In a four-pole induction motor, current induced in the rotor's conductors makes the torque. The laminated core is ready; the conductors and the links between them are to be designed.

- The core is 70 mm long and 48.4 mm across when finished. It has 18 slots of 31 mm², from 12.95 mm radius out to its surface, where they open through 1 mm mouths. They twist by 15° along the core.
- Fill every slot, and join all 18 conductors at both ends.
- Give 0.68 N m at 1,260 r/min in a field that turns at 1,500 r/min.
- The stator's bore is 0.3 mm from the core's surface, which is ground after the conductors are in.
- Bearing housings stand 10 mm in front of the core and 11 mm behind it. A 17 mm shaft collar touches the front face.
- 30,000 a year. The maker's die-casting machines run one aluminium alloy, A380; castings in other metals are bought in.

Eighteen twisted bars that must fill their slots and join at both ends are best cast in place. The cage is die-cast round the core, with jaws that shut the slot mouths. To stay in-house it has to be A380, which has only about 23% of copper's conductivity, so the section has to be generous.

The slots fix the bars at 31 mm². The end rings are free. With 18 bars and four poles, a ring carries 1 / (2 × sin 20°) = 1.46 times the current of a bar. Each ring has 73 mm², so its current density is 1.46 × 31 / 73 = 62% of that in the bars.

The rings run from 25.6 to 47.4 mm diameter. That covers the full body of each bar, keeps clear of the shaft collar, and stays 0.5 mm below the ground surface. They are 7 mm high, which leaves 3 mm to the front bearing housing. Their sides slope by 4° to leave the die.

At 1,260 r/min the slip is 16%, so the rotor loses 90 × 0.16 / 0.84 = 17 W.

The part in build123d (millimetres):

```python
"""Rotor cage."""

from math import cos, radians, sin, tan
from build123d import *

DRAFT = 2


def polar(r, angle):
    return r * cos(radians(angle)), r * sin(radians(angle))


STACK_L = 70
STATOR_BORE = 49
AIR_GAP = 0.3
SLOTS = 24
SLOT_PITCH = 360 / SLOTS
ROTOR_D = STATOR_BORE - 2 * AIR_GAP
BARS, BAR_ENDS, BAR_MOUTH = 18, [(13.7, 0.75), (21.5, 2.1)], 1  # centre and radius of a bar's inner and outer end
RING_BORE, RING_D, RING_H = 25.6, 47.4, 7


def turned(*points):
    """The solid of an outline of (radius, z) points."""
    with BuildPart() as body:
        with BuildSketch(Plane.XZ):
            Polygon(*points, align=None)
        revolve(axis=Axis.Z)
    return body.part


def twisted(face, length, angle):
    return Solid.extrude_linear_with_rotation(face, (0, 0, 0), (0, 0, length), angle)


def rotor_bars(outside):
    """Between parallel teeth. The slots are open to the air gap, so that no iron bridge shorts their flux."""
    with BuildSketch() as section:
        flank = [Vector(x, 0) + polar(r, 90 + 180 / BARS) for x, r in BAR_ENDS]
        with BuildLine():
            for end, (x, r), way in zip(flank, BAR_ENDS, (-1, 1)):
                ThreePointArc(end, (x + way * r, 0), (end.X, -end.Y))
            mirror(Line(*flank), Plane.XZ)
        make_face()
        with Locations((ROTOR_D / 2, 0)):
            Rectangle(2 * BAR_MOUTH, BAR_MOUTH)
    with BuildSketch() as bars:
        with PolarLocations(0, BARS):
            add(section.sketch)
        Circle(outside / 2, mode=Mode.INTERSECT)
    return [twisted(bar, STACK_L, SLOT_PITCH) for bar in bars.faces()]  # skewed by one stator slot


def end_rings():
    lean = RING_H * tan(radians(2 * DRAFT))
    return [turned((RING_BORE / 2, z), (RING_D / 2, z), (RING_D / 2 - lean, end), (RING_BORE / 2 + lean, end))
            for z, end in ((0, -RING_H), (STACK_L, STACK_L + RING_H))]


with BuildPart() as cage:
    add(end_rings())
    add(rotor_bars(ROTOR_D))

result = cage.part
```
